In a tribrach, a flat lock ring turns round a hub and is pushed down by a 100 N wave spring. When the lock is open nothing else holds it up, so it needs something to rest on.

Take the hub's lower face as datum. The hub is 39.7 mm across with a 26 mm bore, which must stay open because a plummet passes through it. It has three M3 threads on a radius of 17 mm, 120 degrees apart. The lock ring has a 40 mm bore and is 6.5 mm wide at its narrowest. Three feet, 9.5 mm across, come down from above on a radius of 32 mm. To lock, the ring turns onto a ramp on each foot that starts 0.25 mm below the datum, so the open ring may rest no lower than that. The plate's underside is 3.25 mm below the datum, and nothing may stand below it, screw heads included.

1,000 a year; damp and grit are normal.

Only 3.25 mm of height is free, and an M3 button head takes 1.65 of it. A flat washer 1 mm thick leaves 0.6 mm to spare.

Its outside is 48 mm, so it reaches 4 mm under the lock ring all round and still passes the feet with 3.25 mm of clearance. The bore of 26 mm matches the hub and keeps the plummet's way open. Three 3.4 mm holes take the screws.

The spring pushes the washer away from the hub, so it hangs on its screws, about 33 N each, and bends between them. It has 2.25 mm of room below, but may sag only 0.25 mm under the lock ring, or the ring meets the feet below their ramps and can't be locked; the sag is to be measured on a first piece.

The shape is entirely flat, so it is laser cut from sheet and tumbled to take off the burr that would scrape the lock ring.

CAD program (OpenSCAD, mm):

```openscad
// Lock keeper. Its underside is z = 0; its top, z = 1, lies against the hub's lower face, the brief's datum.

$fn = 96;
eps = 0.01;

CLEAR_3 = 3.4;  // clearance hole

CENTRE_BORE = 26;
LOCK_SCREWS_R = 17;
LOCK_SCREWS_N = 3;
KEEPER_D = 48;
KEEPER_T = 1;

module ring(bore, outside, z0, z1) {
    translate([0, 0, z0])
        difference() {
            cylinder(d = outside, h = z1 - z0);
            translate([0, 0, -eps])
                cylinder(d = bore, h = z1 - z0 + 2 * eps);
        }
}

module lock_screws() {
    for (k = [0 : LOCK_SCREWS_N - 1])
        rotate([0, 0, -90 + k * 360 / LOCK_SCREWS_N])
            translate([LOCK_SCREWS_R, 0, -eps])
                cylinder(d = CLEAR_3, h = KEEPER_T + 2 * eps);
}

difference() {
    ring(CENTRE_BORE, KEEPER_D, 0, KEEPER_T);
    lock_screws();
}
```
